An emergency stop button sits on top of a welding positioner, facing the operator behind it. This part holds the button and forms the back of the small sheet box that covers its contacts.

Sizes are from the button's vertical centre line, the top of the machine's cover, and the plane where the box meets this part:

- Button: standard 22 mm device, 60 mm above the cover, with a 40 mm mushroom head on the operator's side.
- Box: 100 mm high, its edges reaching ±106 mm; four M4 screws at ±97 mm, 30 and 75 mm high, driven from the box's side.
- Cover: 4 mm sheet, with two M6 bolts at ±85 mm, 32 mm behind the meeting plane.
- It must take a 400 N blow on the button without bending.
- Indoors, painted surroundings. 20 a year.

A blow of 400 N at 60 mm height bends the foot of the upright with 24 N m. Over 230 mm of 4 mm sheet that is 24,000/(230 × 4²/6) = 39 MPa, so S235 stays far from yielding. The same 4 mm gives the M4 screws enough thread, and no nuts are needed on the operator's side.

One laser-cut blank with a single bend is all the form it needs. The upright is up to 135 mm high and backs the box's edges, except for one top corner. The foot runs 50 mm toward the operator, outside the box, where both M6 bolts can be reached.

A 22.3 mm hole takes the button. The bolts at ±85 mm lie well to the sides of its 40 mm head. The bend has a 6 mm inside radius, and the bolt heads stand clear of it. The top edge slopes down toward one side, to 92 mm, which still leaves steel above the upper M4 screw.

The model, in FreeCAD:

```python
"""Box bracket."""

import math

import FreeCAD as App
import Part
from FreeCAD import Vector

BEND_RATIO = 1.5  # inside radius of a bend, in thicknesses
CLEAR = {3: 3.4, 4: 4.5, 5: 5.5, 6: 6.6, 8: 9, 10: 11, 12: 13.5, 16: 17.5, 20: 22}
COVER_T = 4
BOX_W = 160
BOX_SCREWS = [(x * (BOX_W / 2 + 17), z) for x in (-1, 1) for z in (30, 75)]
BRACKET_LEFT, BRACKET_RIGHT, BRACKET_KNEE, BRACKET_LOW, BRACKET_H, BRACKET_FOOT = -106, 124, 57, 92, 135, 50
BRACKET_SCREWS = [(32, -85), (32, 85)]
BOX_STOP_Z = 60
DEVICE_HOLE = 22.3


def through(points, d):
    """Bores along z through the whole part."""
    return [Part.makeCylinder(d / 2, 1000, Vector(x, y, -500)) for x, y in points]


def rod(d, start, end):
    """A round bar between two points."""
    way = end - start
    return Part.makeCylinder(d / 2, way.Length, start, way)


def folded_section(foot, height, t, y):
    """Section, parallel to XZ, of a sheet that is bent at a right angle."""
    inside = BEND_RATIO * t
    outside = inside + t
    c = outside  # centre of the bend, in x and z
    k = math.sqrt(0.5)

    outer_start, outer_end = Vector(0, y, c), Vector(c, y, 0)
    outer_mid = Vector(c - k * outside, y, c - k * outside)
    inner_start, inner_end = Vector(c, y, t), Vector(t, y, c)
    inner_mid = Vector(c - k * inside, y, c - k * inside)

    edges = [
        Part.LineSegment(Vector(0, y, height), outer_start).toShape(),
        Part.Arc(outer_start, outer_mid, outer_end).toShape(),
        Part.LineSegment(outer_end, Vector(foot, y, 0)).toShape(),
        Part.LineSegment(Vector(foot, y, 0), Vector(foot, y, t)).toShape(),
        Part.LineSegment(Vector(foot, y, t), inner_start).toShape(),
        Part.Arc(inner_start, inner_mid, inner_end).toShape(),
        Part.LineSegment(inner_end, Vector(t, y, height)).toShape(),
        Part.LineSegment(Vector(t, y, height), Vector(0, y, height)).toShape(),
    ]
    return Part.Face(Part.Wire(edges))


section = folded_section(BRACKET_FOOT, BRACKET_H, COVER_T, -BRACKET_LEFT)
bracket = section.extrude(Vector(0, BRACKET_LEFT - BRACKET_RIGHT, 0))

slope = Part.makePolygon([
    Vector(0, -BRACKET_KNEE, BRACKET_H),
    Vector(0, -BRACKET_LEFT, BRACKET_LOW),
    Vector(0, -BRACKET_LEFT, BRACKET_H),
    Vector(0, -BRACKET_KNEE, BRACKET_H),
])
bracket = bracket.cut(Part.Face(slope).extrude(Vector(COVER_T, 0, 0)))

holes = through(BRACKET_SCREWS, CLEAR[6])
for x, z in BOX_SCREWS:
    holes.append(rod(4, Vector(0, -x, z), Vector(COVER_T, -x, z)))
holes.append(rod(DEVICE_HOLE, Vector(0, 0, BOX_STOP_Z), Vector(COVER_T, 0, BOX_STOP_Z)))

result = bracket.cut(holes)
Part.show(result)
```
